- Ledge on an upright steel wall, carrying the left edge of an electrics tray inside an oven's cabinet.
- Datum, mm: x out from the wall's face, y back from the front screw point, z up from the tray's underside.
- Tray: flat underside at z 0, starting 2 mm from the wall. Its 4.2 mm tapping screws come down at x 20.5, y 0 and y 210, through slots.
- The wall is 1.5 mm steel sheet, and is coated together with what is fixed to it.
- Free space below: down to z -38.
- Load: half of a 1 kg tray, and 50 N from a screwdriver pressed on either screw.
- Dry, indoors, near room temperature; 300 a year.

A folded angle does this job: one leg lies on the wall, the other carries the tray. It is 1.5 mm DC01, the same kind of sheet as the wall, so it welds to it easily and is powder coated with it. The laser cuts outline and holes together, and one bend finishes it.

The ledge is 30.5 mm wide, which leaves 10 mm of metal outside the screws. It is 240 mm long, 15 mm beyond each screw. The holes are 3.3 mm, in which the tapping screws cut their own thread.

The screwdriver is the real load. It bends the ledge with 50 x 20.5 = 1,025 N mm. Each screw is 15 mm from an end, so if the load spreads at 45° on its way to the wall, 15 + 20.5 = 35.5 mm of length resists. The stress is 1,025 / (35.5 x 1.5² / 6) = 77 MPa, well within mild steel.

The wall leg turns down 20 mm. Turned up, it would stand in the 2 mm gap that the tray needs for adjustment.

CAD program (FreeCAD, mm):

```python
"""Chassis rail, in the cabinet's coordinates: the brief's datum is at x 96.5, y 430, z 138."""

import FreeCAD as App
import Part
from FreeCAD import Vector

T = 1.5
FLANGE = 22
PILOT = 3.3
BAY_X = 92
WALL_X = BAY_X + 2 * T  # the wall's far side; the ledge lies on its near face, at WALL_X + T
CHASSIS_Z = 140
CHASSIS_T = 2

SCREWS = [Vector(WALL_X + FLANGE, y, CHASSIS_Z) for y in (430, 640)]  # tapping screws


def holes(shape, places, d):
    """Holes under fasteners."""
    return shape.cut([Part.makeCylinder(d / 2, 30, p - Vector(0, 0, 15)) for p in places])


def folded(x, y, z, t=T):
    """Sheet on the top face of a box, with a flange on its left face; the inside radius is t."""
    width, length, leg = x[1] - x[0], y[1] - y[0], z[1] - z[0]
    sheet = Part.makeBox(width, length, leg, Vector(x[0], y[0], z[0]))
    sheet = sheet.cut(Part.makeBox(width, length, leg, Vector(x[0] + t, y[0], z[0] - t)))
    for inset, radius in ((0, 2 * t), (t, t)):
        middle = Vector(x[0] + inset, (y[0] + y[1]) / 2, z[1] - inset)
        bend = [e for e in sheet.Edges if e.CenterOfMass.distanceToPoint(middle) < 0.01]
        sheet = sheet.makeFillet(radius, bend)
    return sheet


top = CHASSIS_Z - CHASSIS_T
rail = folded((WALL_X + T, WALL_X + 32), (415, 655), (top - 20, top))
rail = holes(rail, SCREWS, PILOT)

result = rail
Part.show(result)
```
